Where a drone's arm tube enters a motor pod, the joint is open to rain and looks unfinished. Design a piece that covers it.

The tube is 40 mm across and level. The pod is an upright cylinder of 85 mm with six level grooves, 1.2 mm deep, round its middle, and the two axes cross at right angles; take that crossing as datum. The piece slides along the tube from the pod's side before the pod goes on. It carries no thrust. Nothing else stands on the tube within 200 mm of the pod. It lives outdoors, from -10 to 40 °C. Our moulds open in one straight line, without slides. There are six on each aircraft, so 600 a year.

With 600 a year and no load, a small moulding in black PA6-GF30 does the job without paint.

I make it a tapered sleeve on the tube, 43 mm across at its thin end, 86 mm from the pod's axis, and about 50 where it meets the pod. The pod's end is cut to an 85.1 mm saddle, so it lies against the cylinder and covers the gap. The pod's grooves run on under its edge, and need a bead of adhesive there.

The tool opens along the tube. One core forms both bore and saddle, so no slide is needed. The bore is 40.3 mm at the thin end, where it centres on the tube, and widens by 0.6° toward the pod so that the core pulls out. The wall is 1.35 mm at the thin end and about 4 mm at the pod. The piece is bonded to the tube, and the wider end holds more adhesive, right where water would get in.

The part in FreeCAD (millimetres):

```python
"""Pod collar."""

import math
import FreeCAD as App
import Part
from FreeCAD import Vector

BOND = 0.3
CORE_DRAFT = 0.6
TUBE_D = 40
POD_D = 85
COLLAR = [(-86, 43), (-62, 45), (-30, 51)]  # x and diameter


def upright(at, low, high, d):
    return Part.makeCylinder(d / 2, high - low, Vector(*at, low))


def collar_bore():
    start = COLLAR[0][0]
    d = TUBE_D + BOND
    far = d + 2 * abs(start) * math.tan(math.radians(CORE_DRAFT))
    return Part.makeCone(d / 2, far / 2, abs(start), Vector(start, 0, 0), Vector(1, 0, 0))


cones = [
    Part.makeCone(d0 / 2, d1 / 2, x1 - x0, Vector(x0, 0, 0), Vector(1, 0, 0))
    for (x0, d0), (x1, d1) in zip(COLLAR, COLLAR[1:])
]
collar = cones[0].fuse(cones[1]).removeSplitter()
collar = collar.cut(collar_bore())
collar = collar.cut(upright((0, 0), -50, 50, POD_D + 0.1))

result = collar
Part.show(result)
```
